The stem hangs a washable food gripper from a delta robot and lets in its air; 300 are needed a year. From the hub's flat top, 35 mm across, the robot's face lies 39.5 mm up and follows ISO 9409-1-31.5-4-M5, with 20 H7 centring, a 5 mm dowel midway between two screws, and M5 × 10 hexagon screws put in from below; the hub offers a 12 mm pilot hole, 4.7 mm deep, leading to a 6 mm air bore, a 3 mm dowel hole 11 mm off the axis, and four M4 screws standing 5 mm proud on a 16 mm square. A G1/8 fitting with a body of up to 17.5 mm brings −0.3 to 1.2 bar, washing is at 80 °C to IP69K, and a crash stop puts 100 N sideways on the hub, 26 mm below its top.

Wash and crash load point to 316 stainless, turned from bar, with the port cut on an angle plate.

The 12 mm shank is weakest under the flange: 100 × 61.5 / (π × 12³ / 32) = 36 MPa, against a yield of about 200 MPa. It is 18 mm long, so an M5 × 10 screw, 13.5 mm with its head, goes in from below.

The port rises at 30°. A level 18 mm spot face above the foot, whose top is at 3.5 mm, would need a dome 21.5 mm high. Slanted into the shank's fillet, it needs only 17.5 mm, and its bore still meets the upright air bore.

Two steps take O-rings. A 30 × 2.5 mm ring under the foot is squeezed to 2 mm and closes the seam to the hub. An 8 × 1.5 mm ring on the pilot's nose seals the air, so the M4 screws stay outside it and need no seals.

CAD program (build123d, mm):

```python
"""Stem."""

import math
from build123d import *

UP = (Align.CENTER, Align.CENTER, Align.MIN)
DOWN = (Align.CENTER, Align.CENTER, Align.MAX)
LEAD_IN = 0.3
PRESS = 0.02  # dowel holes are reamed this much under size
DRILL_POINT = 140
M4 = 4
M4_CORE = 3.3
M5_CLEAR = 5.5
G18 = 9.728
G18_CORE = 8.8
FOOT_RING = (30, 2.5)
PILOT_RING = (8, 1.5)
GLAND = 0.8
AIR_D = 6  # upright bore through stem and hub
STEM_SCREW_AT = 8
FLANGE_D, FLANGE_Z, FLANGE_THICK, FLANGE_CIRCLE = 40, 35.5, 4, 31.5  # ISO 9409-1-31.5-4-M5
SPIGOT_D, SPIGOT_HIGH, SPIGOT_BORE = 19.98, 2.5, 14  # for the robot's 20 H7 centring
FLANGE_DOWEL = (5, 8)
FLANGE_DOWEL_IN = 3.2
SHANK_D, SHANK_R = 12, 2
DOME_D, DOME_HIGH, DOME_CHAMFER, DOME_R = 29.5, 17.5, 5.5, 2
FOOT_D, FOOT_THICK, FOOT_R, FOOT_EDGE_R = 35, 1.5, 2, 0.7
FOOT_GAP = GLAND * FOOT_RING[1]
PILOT_D, PILOT_PLAY, PILOT_LONG, PILOT_NOSE = 12, 0.05, 3.5, 1
HUB_DOWEL = (3, 8)
HUB_DOWEL_AT = 11
HUB_DOWEL_DRILL = 5
STEM_TAP, STEM_DRILL, STEM_AIR_TOP = 7.2, 8.5, 8
PORT_Z, PORT_RISE, PORT_FACE, PORT_SPOT = 5.3, 30, 12, 18  # ISO 16030: a sealing face of 15 across, and room for a body of 17.5
PORT_TAP, PORT_DRILL = 9.3, 10.8  # 7 of full thread behind the tap's lead
FITTING_LONG = 12.5
PORT = Location((0, 0, PORT_Z), (90 - PORT_RISE, 0, 0)) * Pos(0, 0, PORT_FACE)


def drilled(d, depth):
    """A blind hole with the drill's point, from z = 0 down."""
    with BuildPart() as hole:
        with BuildSketch(Plane.XZ):
            Polygon((0, 0), (0, -depth - d / 2 / math.tan(math.radians(DRILL_POINT / 2))), (d / 2, -depth), (d / 2, 0), align=None)
        revolve(axis=Axis.Z)
    return hole.part


def mouth(d):
    """The lead-in chamfer of a hole of d that opens at z = 0."""
    with BuildPart() as cone:
        Cone(d / 2, d / 2 + LEAD_IN, LEAD_IN, align=DOWN)
    return cone.part


def stem_profile():
    """Half section of the turned stem, radius along x and height along y."""
    pilot, nose = (PILOT_D - PILOT_PLAY) / 2, PILOT_RING[0] / 2
    rim, top = FOOT_GAP + FOOT_THICK, FLANGE_Z + FLANGE_THICK
    # Radius, height, and the corner's round (+) or chamfer (-).
    corners = [
        (0, -PILOT_LONG - PILOT_NOSE, 0), (nose, -PILOT_LONG - PILOT_NOSE, 0), (nose, -PILOT_LONG, 0), (pilot, -PILOT_LONG, -LEAD_IN), (pilot, 0, 0),
        (FOOT_RING[0] / 2, 0, -LEAD_IN), (FOOT_RING[0] / 2, FOOT_GAP, 0), (FOOT_D / 2, FOOT_GAP, 0), (FOOT_D / 2, rim, FOOT_EDGE_R), (DOME_D / 2, rim, FOOT_R),
        (DOME_D / 2, DOME_HIGH - DOME_CHAMFER, DOME_R), (DOME_D / 2 - DOME_CHAMFER, DOME_HIGH, DOME_R), (SHANK_D / 2, DOME_HIGH, SHANK_R),
        (SHANK_D / 2, FLANGE_Z, SHANK_R), (FLANGE_D / 2, FLANGE_Z, -LEAD_IN), (FLANGE_D / 2, top, -LEAD_IN), (SPIGOT_D / 2, top, 0),
        (SPIGOT_D / 2, top + SPIGOT_HIGH, -LEAD_IN), (SPIGOT_BORE / 2, top + SPIGOT_HIGH, 0), (SPIGOT_BORE / 2, top, 0), (0, top, 0),
    ]
    with BuildSketch() as profile:
        Polygon(*[c[:2] for c in corners], align=None)
        for r, z, edge in corners:
            if edge:
                (fillet if edge > 0 else chamfer)(profile.vertices().sort_by_distance((r, z, 0))[0], abs(edge))
    return profile.sketch


underside = Plane.XY.rotated((180, 0, 0))
with BuildPart() as stem:
    revolve(Plane.XZ * stem_profile(), Axis.Z)
    # Robot flange, ISO 9409-1-31.5-4-M5.
    with Locations((0, 0, FLANGE_Z)):
        with PolarLocations(FLANGE_CIRCLE / 2, 4, 45):
            Cylinder(M5_CLEAR / 2, FLANGE_THICK, align=UP, mode=Mode.SUBTRACT)
        with Locations((0, FLANGE_CIRCLE / 2, FLANGE_THICK)):
            Cylinder((FLANGE_DOWEL[0] - PRESS) / 2, FLANGE_DOWEL_IN, align=DOWN, mode=Mode.SUBTRACT)
            add(mouth(FLANGE_DOWEL[0] - PRESS), mode=Mode.SUBTRACT)
    # Seat on the hub.
    with Locations(underside):
        with GridLocations(2 * STEM_SCREW_AT, 2 * STEM_SCREW_AT, 2, 2):
            add(drilled(M4_CORE, STEM_DRILL), mode=Mode.SUBTRACT)
            Cylinder(M4 / 2, STEM_TAP, align=DOWN, mode=Mode.SUBTRACT)
        with Locations((0, -HUB_DOWEL_AT)):
            add([drilled(HUB_DOWEL[0] - PRESS, HUB_DOWEL_DRILL), mouth(HUB_DOWEL[0] - PRESS)], mode=Mode.SUBTRACT)
        with Locations((0, 0, PILOT_LONG + PILOT_NOSE)):
            add(drilled(AIR_D, PILOT_LONG + PILOT_NOSE + STEM_AIR_TOP), mode=Mode.SUBTRACT)
    # Air port, G1/8 with a spot face.
    with Locations(PORT):
        Cylinder(PORT_SPOT / 2, FITTING_LONG, align=UP, mode=Mode.SUBTRACT)
        add(drilled(G18_CORE, PORT_DRILL), mode=Mode.SUBTRACT)
        Cylinder(G18 / 2, PORT_TAP, align=DOWN, mode=Mode.SUBTRACT)

result = stem.part
```
